Design the half of a robot's upper arm that forks over a servo joint. Two of these stand back to back and are bolted together, with 146 mm between their hinge axes, so the meeting face lies 73 mm from the axis.

Measured along the hinge axis from the middle of the arm, a servo horn 24 mm across faces the fork at 30.5 mm on one side, with two 2.2 mm tapping screws on a 16.7 mm circle and its centre screw's head standing proud. At 30.5 mm on the other side is a plastic idler disc with a 7.8 mm pilot and two M2 screws on the same circle. The idler passes on hardly any torque.

What turns between the legs sweeps a radius of 61 mm. The servo stalls at 2.42 N m, of which about 1.8 reaches the meeting face. The whole arm has to stay light. 4,000 a year.

A strip bent into a C does this with no tooling: 5052 aluminium, laser-cut, bent and anodised black. It is 24 mm wide, like the horn, and its legs end in a radius round the hinge axis. They stand 61 mm apart inside.

Only one leg is driven, so its moment twists the web on its way to the other half. At 1.8 N m, 3T/bt² gives about 56 MPa in 2 mm sheet. In 1.5 mm it would be 100 MPa, near yield in shear, and the arm would twist 2.4 times as far. I take 2 mm.

Each corner is made by two bends of 45 degrees. The web's inner face lies 71 mm from the axis, which leaves 10 mm above the swept radius for nuts and screw ends.

Each leg has an 8 mm bore, which clears the horn's screw head and centres the idler, and four 2.3 mm holes. The web's holes are 2.1 mm, for a closer fit between the two halves.

The model, in OpenSCAD:

```openscad
// Arm bracket.

$fn = 96;

UPPER_ARM = 146;
THICK_SHEET = 2;  // this bracket carries the whole moment and takes the thick one; bends have a radius of one thickness
PATTERN_BORE = 8;
PATTERN_HOLE = 2.3;
PATTERN_PCD = 16.7;
CLOSE_HOLE = 2.1;  // where two sheets meet; a jig's pins in the two free holes line them up while the screws go in
STRIP = 24;  // width of the bracket
ARM_WIDTH = 65;
ARM_CORNER = 9.5;

half = ARM_WIDTH / 2;
length = UPPER_ARM / 2;
eps = 0.01;

module hole_pattern(hole = CLOSE_HOLE) {
    circle(d = PATTERN_BORE);
    for (a = [0 : 90 : 270])
        rotate(a) translate([PATTERN_PCD / 2, 0]) circle(d = hole);
}

// The sheet's section inside its outer corners, as a closed loop; the round ends cut off its floor.
module bent_section(outside, sheet) {
    difference() {
        offset(r = 2 * sheet) offset(delta = -2 * sheet) polygon(outside);
        offset(r = sheet) offset(delta = -2 * sheet) polygon(outside);
    }
}

// A strip bent through the corners (y, z) of its +y half, with round ends and the hole pattern about the y axis.
module c_bracket(corners, sheet) {
    last = len(corners) - 1;
    outside = concat(corners, [for (i = [last : -1 : 0]) [-corners[i][0], corners[i][1]]]);

    intersection() {
        rotate([90, 0, 90])
            linear_extrude(STRIP + 2 * eps, center = true)
                bent_section(outside, sheet);
        rotate([90, 0, 0])
            linear_extrude(2 * corners[0][0] + 2 * eps, center = true)
                difference() {
                    union() {
                        circle(d = STRIP);
                        translate([-STRIP / 2, 0]) square([STRIP, corners[last][1] + eps]);
                    }
                    hole_pattern(PATTERN_HOLE);
                }
    }
}

difference() {
    c_bracket([[half, -STRIP], [half, length - ARM_CORNER], [half - ARM_CORNER, length]], THICK_SHEET);
    translate([0, 0, length - THICK_SHEET - eps])
        linear_extrude(THICK_SHEET + 2 * eps)
            hole_pattern();
}
```
